- Purpose: keep a 12 mm finger off the end of a live 8 mm contact pin at 1,000 V. The outer face must stand at least 8 mm from the pin's metal.
- Datum: the pin's end face, x = 0, +x outwards.
- The pin's end face is 7.6 across. It has a hole 3 in diameter and 6.5 deep, with an inner groove 3.8 in diameter from 4.5 to 6 deep.
- On mating, the cap leads the pin through an 8.4 hole and a sprung contact with a 7.7 waist, which it must not catch.
- When mated, a screw head stands at x = 8.4.
- Must stay on for 200 matings, −40 to 125 °C, V-0.
- Fitted by a straight push; 100,000 a year.

Between the 8 mm I must cover and the screw head at 8.4 there is little choice of length: the cap is 8.0 long. At 7.6 across it slips through the 7.7 waist, and a 1 mm rounding leads it in.

It is moulded in unfilled PA6 V0, because its stem has to flex. The stem is 2.9 across, and its barbs, 3.7 across, open into the pin's groove. A 1.3 mm slit lets the two halves close by the 0.35 mm a side that the 3 mm hole demands. The barbs' ledge sits 0.15 beyond the groove's edge, so they can spring out fully.

A solid head would sink as it cooled. Two pockets, open towards the pin, leave a 1.1 mm wall and a central web that carries the stem.

The part in CadQuery (millimetres):

```python
"""Tip cap. Keeps a finger off the pin; its split stem snaps into the pin's end"""

from math import radians, sqrt, tan
import cadquery as cq

DRAFT = 0.5
SLOPE = tan(radians(DRAFT))
PLAY = 0.1  # of the stem in the pin's hole, on the diameter
END_PLAY = 0.15  # behind a snap
EDGE = 0.3
CLEARANCE = 8  # for 1000 V, from the cap's face to live metal
TIP_D = 3
TIP_LEDGE = 4.5
TIP_L, TIP_W, TIP_SLIT, TIP_BARB = 5.9, 1.8, 1.3, 0.35  # the cap's stem
CAP_D, CAP_L, CAP_R, CAP_WALL = 7.6, CLEARANCE, 1, 1.1

stem, barb, ledge = (TIP_D - PLAY) / 2, TIP_D / 2 + TIP_BARB, -TIP_LEDGE - END_PLAY
part = (
    cq.Workplane("XZ")
    .polyline([(-TIP_L, 0), (-TIP_L, stem - PLAY), (ledge - EDGE, barb), (ledge, barb), (ledge, stem), (0, stem),
               (0, CAP_D / 2), (CAP_L, CAP_D / 2 - 2 * SLOPE * CAP_L), (CAP_L, 0)])
    .close()
    .revolve(360, (0, 0, 0), (1, 0, 0))
    .faces(">X").edges().fillet(CAP_R)
)

# the stem's slit and its two flats
stem_end = cq.Workplane("YZ", origin=(-TIP_L, 0, 0))
slit = stem_end.rect(TIP_SLIT, CAP_D).extrude(TIP_L, taper=DRAFT)
flats = stem_end.rarray(1, TIP_W + TIP_D, 1, 2).rect(CAP_D, TIP_D).extrude(TIP_L, taper=DRAFT)
part = part.cut(flats).cut(slit)

# the hollows on both sides of the cap's web
hollow_r, web = CAP_D / 2 - CAP_WALL, TIP_W / 2 + PLAY
half_chord = sqrt(hollow_r**2 - web**2)
hollow = (
    cq.Workplane("YZ")
    .moveTo(half_chord, web)
    .threePointArc((0, hollow_r), (-half_chord, web))
    .close()
    .extrude(CAP_L - CAP_WALL, taper=DRAFT)
)
part = part.cut(hollow).cut(hollow.mirror("XY"))

result = part
```
